A robot's torso has a screwed door at the back. The thin wall round the opening can hold neither screws nor seal, so the left edge needs a frame behind it.

x is measured from the torso's centreline, z from the ground, in mm.
- The opening's edge runs from x 135 at z 656 to x 122.7 at z 1010, where the wall ends. The door's edge lies 1 inside it. Wall and door are 3 mm ABS, curved, and flush outside.
- Three M4 screws, square to the surface, at x 121, 116 and 110, and z 675, 835 and 984. They are undone at every service.
- Foam tape, 3 thick, runs from 1.5 to 6 inside the door's edge, and has to be squeezed to 2.
- Other frame pieces take over below z 665 and above z 996.
- A computer 154 wide must pass between the two sides.
- A 200 N blow on the door's stop button pulls about 15 N on the top screw.
- 120 a year.

The jamb has to follow a curved wall, carry a groove and hold three threads. Printing does all three without tooling. It is solid PETG, 331 mm tall, and printed standing.

Its outer face lies against the torso's wall, with 0.1 mm for adhesive. It overlaps the wall by a few millimetres near the foot, and by more than 10 mm at the top. The rest shows in the opening, behind the door.

It is about 9 mm thick, because the melted-in M4 inserts are 8 mm long. Metal threads stand repeated service, which plastic ones wouldn't. Their 5 mm holes go right through, square to the surface.

The tape's groove is 1.9 mm deep. With the door closed that leaves 2 mm for 3 mm of foam.

The inner edge stays 99 mm or more from the centreline, so the computer passes with 22 mm to spare on this side.

The part in build123d (millimetres):

```python
"""Left door jamb. The robot's left is at negative x here; y points forward."""

import math
from functools import cache
from build123d import *

PAN_Y = 80
TORSO = (
    (197, 250, PAN_Y, -146, 570, 570, 570, 4, 2.9, 0, 0, 0),
    (190, 235, PAN_Y, -131, 720, 720, 720, 4, 2.7, 0, 0, 0),
    (177, 211, PAN_Y, -107, 875, 875, 875, 4, 2.5, 0, 0, 0),
    (151, 181, PAN_Y, -68, 1030, 1030, 1030, 4, 2.3, 0, 0, 0))
RECESS = (
    (204, 257, PAN_Y, -153, 606, 606, 606, 4, 2.9, 0, 0, 0),
    (202, 254, PAN_Y, -150, 623, 623, 623, 4, 2.8, 0, 0, 0),
    (188, 240, PAN_Y, -134, 640, 640, 640, 4, 2.8, 0, 0, 0),
    (186, 237, PAN_Y, -131, 660, 660, 660, 4, 2.8, 0, 0, 0),
    (184, 232, PAN_Y, -126, 700, 700, 700, 4, 2.7, 0, 0, 0),
    (181, 222, PAN_Y, -117, 770, 770, 770, 4, 2.6, 0, 0, 0),
    (177, 212, PAN_Y, -106, 850, 850, 850, 4, 2.5, 0, 0, 0),
    (173, 200, PAN_Y, -96, 950, 950, 950, 4, 2.4, 0, 0, 0))
WALL = 3
BOND = 0.1
GASKET_GAP = 2
SHOULDER_Z = 1010
LIP_RISE = (130, 180)  # where a form's rise fades in; no effect here, as every row's rise is 0
RECESS_Y, RECESS_EDGE = 30, ((612, 195), (940, 172))  # front edge of the recess: z, half width
DOOR, DOOR_GAP, DOOR_SCREWS = ((134, 657), (121, 1030)), 1, ((121, 675), (116, 835), (110, 984))  # x, z
JAMB = ((110, -88, 665), (104, -59, 835), (99, -14, 996))
JAMB_T = 9
DOOR_LAND = (1.5, 6)
INSERTS = {4: (5, 8), 5: (6, 8)}  # hole and length of the melted-in inserts
SIDES = (1, -1)
RIGHT, AHEAD, UP = Vector(1, 0, 0), Vector(0, 1, 0), Vector(0, 0, 1)


def at(origin, z=UP, x=None):
    """A place with its z axis, and its x axis if that matters."""
    z = Vector(z).normalized()
    x = Vector(x) if x is not None else (RIGHT if abs(z.X) < 0.9 else AHEAD)
    return Plane(origin, x - z * x.dot(z), z).location


def slab(x=(-500, 500), y=(-600, 600), z=(0, 1400)):
    """A box between limits."""
    (x0, x1), (y0, y1), (z0, z1) = sorted(x), sorted(y), sorted(z)
    return Solid.make_box(x1 - x0, y1 - y0, z1 - z0, Plane((x0, y0, z0)))


def drill(places, diameter, depth=30, plane=Plane.XY):
    """Holes in the piece being built, reaching depth to both sides of a plane."""
    with Locations(*(p if isinstance(p, Location) else plane.location * Pos(*p) for p in places)):
        Cylinder(diameter / 2, 2 * depth, mode=Mode.SUBTRACT)


def rounded(points, radius=0):
    """A polygon with rounded corners."""
    if sum(a[0] * b[1] - a[1] * b[0] for a, b in zip(points, [*points[1:], points[0]])) < 0:
        points = points[::-1]
    with BuildSketch() as sketch:
        Polygon(*points, align=None)
        if radius:
            fillet(sketch.vertices(), radius)
    return sketch.sketch


def both_sides(points):
    """An outline that is symmetric about x = 0, from its right half."""
    return [*points, *((-x, y) for x, y in reversed(points))]


def prism(sketch, plane, start, end):
    """A sketch drawn out along a plane's normal."""
    return Solid.extrude((plane.offset(start) * sketch).face(), plane.z_dir * (end - start))


def form_point(rows, s, turn):
    """The point of a form at row s (which may lie between rows) and at an angle round its section."""
    k = min(max(int(s), 0), len(rows) - 2)
    t = s - k
    ends = [[2 * a - b for a, b in zip(rows[i], rows[j])] for i, j in ((0, 1), (-1, -2))]
    weights = ((1 - t) ** 3, 3 * t**3 - 6 * t * t + 4, 1 + 3 * t + 3 * t * t - 3 * t**3, t**3)
    row = [sum(w * v for w, v in zip(weights, column)) / 6 for column in zip(*[ends[0], *rows, ends[1]][k:k + 4])]
    half, front, mid, rear, z_front, z_side, z_rear, n_front, n_rear, side_crown, end_crown, rise = row
    cos, sin = math.cos(turn), math.sin(turn)
    n, reach = (n_front, front - mid) if sin > 0 else (n_rear, mid - rear)
    radius = (abs(cos) ** n + abs(sin) ** n) ** (-1 / n)
    u, v = radius * cos, radius * sin
    x = half * u * (1 - side_crown / 100 * v * v)
    step = min(max((LIP_RISE[1] - abs(x)) / (LIP_RISE[1] - LIP_RISE[0]), 0), 1)
    z = z_side + (z_front - z_rear) / 2 * v + ((z_front + z_rear) / 2 - z_side) * v * v + rise * step * step * (3 - 2 * step)
    return Vector(x, mid + reach * v * (1 - end_crown / 100 * u * u), z)


def form_normal(rows, s, turn):
    along = form_point(rows, s, turn + 0.01) - form_point(rows, s, turn - 0.01)
    return along.cross(form_point(rows, s + 0.01, turn) - form_point(rows, s - 0.01, turn)).normalized()


@cache
def form(rows, inset, points=48):
    """The solid of a form, lofted through three sections a row; inset moves its skin inward."""
    sections, last = [], 3 * (len(rows) - 1)
    for i in range(last + 1):
        turns = [2 * math.pi * k / points for k in range(points)]
        ring = [form_point(rows, i / 3, turn) - form_normal(rows, i / 3, turn) * inset for turn in turns]
        if i in (0, last):
            level = sum(p.Z for p in ring) / points
            ring = [Vector(p.X, p.Y, level) for p in ring]
        sections.append(Wire([Edge.make_spline(ring, periodic=True, parameters=list(range(points + 1)))]))
    return Solid.make_loft(sections)


def on_skin(solid, start, way):
    """The place where a line from inside leaves a form, with z along the normal."""
    skin = max(solid.faces(), key=lambda face: face.geom_type == GeomType.BSPLINE)
    point, normal = max(skin.find_intersection_points(Axis(start, way)), key=lambda hit: hit[0].dot(way))
    return at(point, normal * math.copysign(1, normal.dot(way)))


@cache
def torso_form(inset):
    """The torso as one solid, with the recess that wraps its sides and back."""
    sections = []
    for z, half in RECESS_EDGE:
        x = half - 1.3 * inset
        sections.append(Pos(Z=z) * rounded(both_sides([(x - 40, RECESS_Y - 48), (x + 20, RECESS_Y + 24), (300, RECESS_Y + 24), (300, -300)])))
    with BuildPart() as recess:
        loft(sections)
        add(form(RECESS, inset), mode=Mode.SUBTRACT)
    return form(TORSO, inset) - recess.part


def door_outline(grow=0):
    (x0, z0), (x1, z1) = DOOR
    return rounded(both_sides([(x0 + grow, z0 - grow), (x1 + grow, z1)]), 6 + grow)


def door_gasket(outer, inner):
    """The band behind the door's edge, between two insets."""
    edge, opening = (prism(door_outline(-land), Plane.XZ, -20, 200) & slab(z=(0, SHOULDER_Z - DOOR_GAP - land)) for land in DOOR_LAND)
    return (torso_form(outer) & (edge - opening)) - torso_form(inner)


@cache
def door_groove():
    return door_gasket(0, WALL + GASKET_GAP)


@cache
def door_screw_places():
    return [on_skin(form(RECESS if z < 900 else TORSO, 0), (side * x, PAN_Y, z), -AHEAD) for side in SIDES for x, z in DOOR_SCREWS]


@cache
def make_right_door_jamb():
    """Bonded behind the door's opening, with a groove for the gasket and inserts for the door's screws."""
    low, high = JAMB[0][2], JAMB[-1][2]
    from_rear = prism(rounded([*((x, z) for x, _, z in JAMB), (200, high), (200, low)]), Plane.XZ, 0, 200)
    from_side = prism(rounded([*((y, z) for _, y, z in JAMB), (-200, high + 1), (-200, low - 1)]), Plane.YZ, 0, 190)
    with BuildPart() as jamb:
        add(torso_form(WALL + BOND) & (from_rear & from_side))
        add(slab((96, 142), (-103, -13)), mode=Mode.INTERSECT)  # blunts its corners
        add(torso_form(WALL + JAMB_T), mode=Mode.SUBTRACT)
        add(door_groove(), mode=Mode.SUBTRACT)
        drill(door_screw_places()[:3], INSERTS[4][0], 16)
    return jamb.part


with BuildPart() as jamb:
    add(make_right_door_jamb())
    mirror(about=Plane.YZ, mode=Mode.REPLACE)

result = jamb.part
```
